- An air shower holds each of its H14 filters on a seat plate with four clamps. This part stands round one clamp bolt and stops the clamp once the filter's gasket is squeezed enough.
- Datum is the front of the seat plate. The filter is 69 mm deep, and its gasket, 6 mm thick when free, must end at 4 mm.
- The part stands on a 0.91 mm sheet that lies on the plate. The clamp's flat underside, which also presses on the filter's front, comes down on its other end.
- The bolt is M6 and square to the plate, with 8 mm free all round.
- It takes whatever pull the nut has left over when someone tightens too hard.
- It stands in filtered air at 10 to 35 °C, where nothing may flake off.
- It is slipped on and off by hand at each filter change.
- 3200 a year.

The length does the work here: 69 + 4 - 0.91 = 72.09 mm. At that height the clamp meets a hard stop with the gasket at 4 mm. Without it, the nut would go on crushing the foam, and each fitter would leave a different squeeze.

A plain tube is enough, so I saw it from stock of 9.525 mm with a 1.5 mm wall. Its bore of about 6.5 mm slips over the M6 bolt by hand. The ring's area is π/4 x (9.525² - 6.525²) = 38 mm², against about 20 mm² in the bolt's thread, so the sleeve sees at most about half the bolt's stress.

The material is 304 stainless steel, because the part stands behind the final filter and a zinc coating could shed there. Tumbling takes off the saw burrs, which would otherwise come loose or hold the clamp too high.

The part in CadQuery (millimetres):

```python
"""Clamp sleeve. Stops the clamp when the filter's gasket is squeezed enough.

z = 0 is the end that stands on the sheet, 0.91 in front of the seat plate; z points to the clamp.
"""

import cadquery as cq

SKIN = 0.91
HEPA_GAP = 4
HEPA_D = 69
X_SEAT = 574
X_HEPA = X_SEAT - HEPA_GAP - HEPA_D
CLAMP_H, SLEEVE_D, SLEEVE_WALL = X_SEAT - SKIN - X_HEPA, 9.525, 1.5
outside = SLEEVE_D
bore = SLEEVE_D - 2 * SLEEVE_WALL
height = CLAMP_H

result = cq.Workplane("XY").circle(outside / 2).circle(bore / 2).extrude(height)
```
